The skeleton of a robot's left palm holds five finger servos and joins them to the wrist. Datum: centre of the wrist's mounting face; x toward the thumb side, y toward the back of the hand, z toward the arm, in mm.

- Wrist spigot: face at z -3, M3 threads at (x ±11, y -5) and (0, -12). A 2.5 mm cable comes down near the axis.
- Servos: rear faces at y 6, each with two M2 threads. Fingers: x 27, z -86 and -66; x 9, -89 and -69; x -9, -85 and -65; x -27, -77 and -57. Thumb: z -40, x 2 and -18.
- Circuit board on the palm side: two M2 screws at x ±10, z -17.
- Cover screws, M3, pass at x 0, z -29.5 and -56.
- Covers leave x ±35 and y up to 13 at the fingers.
- Turning parts to clear: the thumb's root, radius 8 about an axis along z at x 18, y 0, from z -48 to -32; the fingers' roots, 16 wide, radius 8.3 about axes along x at y 0 and, in the order above, z -102, -105, -101 and -93.
- Load: 5 kg at z -70, in any direction.
- 1,000 a year.

All five servos share one rear plane, and the wrist face lies square to it. One bent sheet serves both. I cut 3.04 mm 5052-H32 by laser, bend it once with a 3.2 mm inside radius and drill it afterwards, so the holes are true across the bend.

The worst load acts square to the palm: 49 N on a lever of 65 mm is 3.2 N m. The weakest section is the wrist flange, where the 6.4 mm cable hole and two screw holes together leave about 21 mm of width. That gives about 97 MPa, against a yield near 190.

The plate is 64 mm wide across the fingers and narrows toward the wrist. Its lower edge steps up at the little finger, whose servo sits higher. The notch at x 12 clears the thumb's root by 0.5 mm. Ten 2.4 mm holes take the servos' screws from behind. The rear face is at y 9, so the M2 heads end at y 11 and stay clear of the cover. The board's two holes are tapped in the sheet.

The model, in FreeCAD:

```python
"""Palm frame left."""

import math
import FreeCAD as App
import Part
from FreeCAD import Vector

X, Y, Z = Vector(1, 0, 0), Vector(0, 1, 0), Vector(0, 0, 1)
FAR = 900  # beyond every piece
T3 = 3.04
CLEAR = {2: 2.4, 3: 3.4}  # ISO 273


def outline(u, v, *corners):
    """A face along the directions u and v through corners (u, v), or (u, v, radius) where the corner is rounded."""
    points, runs = [u * c[0] + v * c[1] for c in corners], []
    for k, (corner, p) in enumerate(zip(corners, points)):
        if len(corner) == 2:
            runs.append((p, None, p))
            continue
        a = (points[k - 1] - p).normalize()
        b = (points[(k + 1) % len(points)] - p).normalize()
        half, r = a.getAngle(b) / 2, corner[2]
        leg = r / math.tan(half)
        runs.append((p + a * leg, p + (a + b).normalize() * (r / math.sin(half) - r), p + b * leg))
    edges = []
    for (first, middle, last), (following, _, _) in zip(runs, runs[1:] + runs[:1]):
        if middle is not None:
            edges.append(Part.Arc(first, middle, last).toShape())
        if (following - last).Length > 1e-6:
            edges.append(Part.makeLine(last, following))
    return Part.Face(Part.Wire(edges))


def bent(corner, legs, t, r):
    """The section of a right-angled bend: its outer corner (y, z), and the y and the z at which its legs end."""
    (u, v), (end_u, end_v) = corner, legs
    iu, iv = u + math.copysign(t, end_u - u), v + math.copysign(t, end_v - v)
    return outline(Y, Z, (u, v, r + t), (end_u, v), (end_u, iv), (iu, iv, r), (iu, end_v), (u, end_v))


FINGERS = {  # knuckle x and z
    "index finger": (27, -102),
    "middle finger": (9, -105),
    "ring finger": (-9, -101),
    "little finger": (-27, -93),
}
THUMB_AT = (18, 0, -40)
SERVO_BODY = (9, 12)
PALM_Y = SERVO_BODY[1] / 2
PALM_BEND = 3.2
SPIGOT_FACE = -3
PALM_PLATE = ((16, 0), (16, -22, 6), (12, -29, 4), (12, -51, 3), (32, -60, 6), (32, -92, 3), (-17, -92, 3), (-17, -83, 2), (-32, -83, 3), (-32, -56, 20), (-16, -20, 10), (-16, 0))
HUB_Z = -17
BACK_SCREWS = (16, 36)  # along each servo
SPIGOT_SCREWS = ((-11, -5), (11, -5), (0, -12))
HUB_FIXING = [(x, HUB_Z) for x in (-10, 10)]
HAND_WELLS = [(0, z) for z in (-29.5, -56)]


def plate_hole(d, x, z):
    """A hole through the back of the palm."""
    return Part.makeCylinder(d / 2, T3 + 2, Vector(x, PALM_Y - 1, z), Y)


# bent sheet, trimmed to the outline of the palm
section = bent((PALM_Y + T3, SPIGOT_FACE), (-17, -120), T3, PALM_BEND)
frame = section.translated(X * -40).extrude(X * 80)
plate = outline(X, Z, *PALM_PLATE).translated(Y * -FAR).extrude(Y * (2 * FAR))
frame = frame.common(plate)

# free corners of the spigot flange
corners = [
    e for e in frame.Edges
    if abs(abs(e.CenterOfMass.x) - 16) < 0.01 and abs(e.CenterOfMass.y + 17) < 0.01
]
frame = frame.makeFillet(9, corners)

holes = [Part.makeCylinder(6.4 / 2, 10, Vector(0, -2, 0), -Z)]  # loom
holes += [Part.makeCylinder(CLEAR[3] / 2, T3 + 2, Vector(x, y, SPIGOT_FACE - T3 - 1), Z) for x, y in SPIGOT_SCREWS]
holes += [plate_hole(CLEAR[3], x, z) for x, z in HAND_WELLS]
holes += [plate_hole(CLEAR[2], THUMB_AT[0] - along, THUMB_AT[2]) for along in BACK_SCREWS]
holes += [plate_hole(CLEAR[2], x, z + along) for x, z in FINGERS.values() for along in BACK_SCREWS]
holes += [plate_hole(2, x, z) for x, z in HUB_FIXING]  # tapped M2

result = frame.cut(holes)
Part.show(result)
```
